Two cover panels on each side of a robot's chest need a hold near the top, on the outside of an upright frame plate. Measured outward from that plate and back from the plane where the panels' bosses end, one boss takes a 2.9 mm tapping screw 17 mm out and the other 32 mm out, both driven from behind, and the plate has M3 threads 10 and 22 mm back, all at one height. A shoulder hub of 78 mm diameter turns about an axis 45 mm below that height and 56 mm back; allow for a 50 N push on the farther boss, and for 200 pieces a year.

The screws lie in two planes at right angles and all at one height, which is the shape of a slice of angle. I saw it from standard 40 x 40 x 3 mm section in 6063-T6 and drill four 3.4 mm holes, so it needs neither bending nor milling.

One leg lies on the frame plate, and the other reaches out past both bosses. A push of 50 N on the farther boss bends both legs. The weakest section is across the first hole in the leg on the plate: 50 x 30.5 / (6.6 x 3² / 6) = 154 MPa, under the alloy's yield of about 210.

The slice is 10 mm long. That leaves 3.3 mm beside each hole, and its lower rear corner stays 43 mm from the hub's axis, 4 mm clear of the hub. The holes sit at mid-length, so turned over it fits the other side.

The part in CadQuery (millimetres):

```python
"""Flank stay, drawn where it sits on the robot's left: x runs outward from the robot's middle, y to the rear.
The frame plate's outer face lies at x = 112, the panels' bosses end at y = -36, and all screws lie at z = 0."""

import cadquery as cq

TRUSS_X = (104, 112)
STAY_Y = -36
STAY_LONG = 10
STAY_ANGLE = (40, 3)
STAY_BOSSES_X = (144, 129)
SCREW_HOLE = 3.4

(leg, wall), x, y = STAY_ANGLE, TRUSS_X[1], STAY_Y

angle_bar = (
    cq.Workplane("XY")
    .polyline([
        (x, y),
        (x + leg, y),
        (x + leg, y + wall),
        (x + wall, y + wall),
        (x + wall, y + leg),
        (x, y + leg),
    ])
    .close()
    .extrude(STAY_LONG / 2, both=True)
)

stay_screws = (
    cq.Workplane("YZ", origin=(x, 0, 0))
    .pushPoints([(STAY_Y + 10, 0), (STAY_Y + 22, 0)])
    .circle(SCREW_HOLE / 2)
    .extrude(wall)
)

boss_screws = (
    cq.Workplane("XZ", origin=(0, y + wall, 0))
    .pushPoints([(boss_x, 0) for boss_x in STAY_BOSSES_X])
    .circle(SCREW_HOLE / 2)
    .extrude(wall)
)

result = angle_bar.cut(stay_screws).cut(boss_screws)
```
